Flat steel links, 6 mm thick with 16 mm reamed eyes, join the cranks of a mower's deck lift. At every joint an M10 bolt with a 20 mm washer is screwed into the neighbouring crank or lug, and the link must turn round it by up to 119 degrees without rubbing on that neighbour. Design the bearing between bolt and link, for 2,400 a year. A jammed deck can load one joint with 4.1 kN. The lift moves slowly, a few times an hour, among dust and wet clippings, and nobody will grease it often.

With little grease and slow movement, I want a bearing metal against the steel eye, so the bush itself is phosphor bronze. At 4.1 kN it carries 4,100 / (16 x 6) = 43 MPa, and only when the deck jams.

The bolt clamps the bush and the link turns on its outside, 15.9 mm in the 16 mm eye. For that the bush must be longer than the link is thick: 8.1 mm in all, made of a 1.5 mm collar, 6 mm for the link and 0.6 mm of end play that survives paint and plate tolerance.

The 24 mm collar keeps the link off the crank. On the other side the washer overlaps the eye by 2 mm all round and retains the link. A 10.2 mm bore fits the bolt closely.

With no undercut or thread, it is turned from bar in one go.

CAD program (build123d, mm):

```python
"""Link bush."""

from build123d import *

LINK_T = 6
LINK_BUSH_D = 16
LINK_BUSH_FLANGE = 1.5
RUN_PLAY = 0.1
END_PLAY = 0.6  # outlasts the plate's tolerance and its coat
LINK_BUSH_L = LINK_BUSH_FLANGE + LINK_T + END_PLAY


def outline(points, plane=Plane.XY):
    with BuildSketch(plane) as sketch:
        with BuildLine():
            Polyline(*points, close=True)
        make_face()
    return sketch.sketch


def half_section(points, blended=(), r=3):
    """A turned piece's section, as (radius, z) points; the blended corners are rounded on both sides of z = 0."""
    with BuildSketch(Plane.XZ) as section:
        add(outline(points))
        for x, y in mirrored_in_z(list(blended)):
            fillet(section.vertices().sort_by_distance((x, y, 0))[0], r)
    return section.sketch


def mirrored_in_z(points):
    return points + [(r, -z) for r, z in reversed(points)]


def collar_section(bore, d, length, collar_d, collar_t):
    """A bush that stands on its collar."""
    b, r, c = bore / 2, d / 2, collar_d / 2
    return [(b, 0), (c - 0.4, 0), (c, 0.4), (c, collar_t), (r, collar_t), (r, length - 0.5), (r - 0.5, length), (b, length)]


LINK_BUSH = collar_section(10.2, LINK_BUSH_D - RUN_PLAY, LINK_BUSH_L, 24, LINK_BUSH_FLANGE)
section = LINK_BUSH

with BuildPart() as piece:
    revolve(half_section(section), Axis.Z)

result = piece.part
```
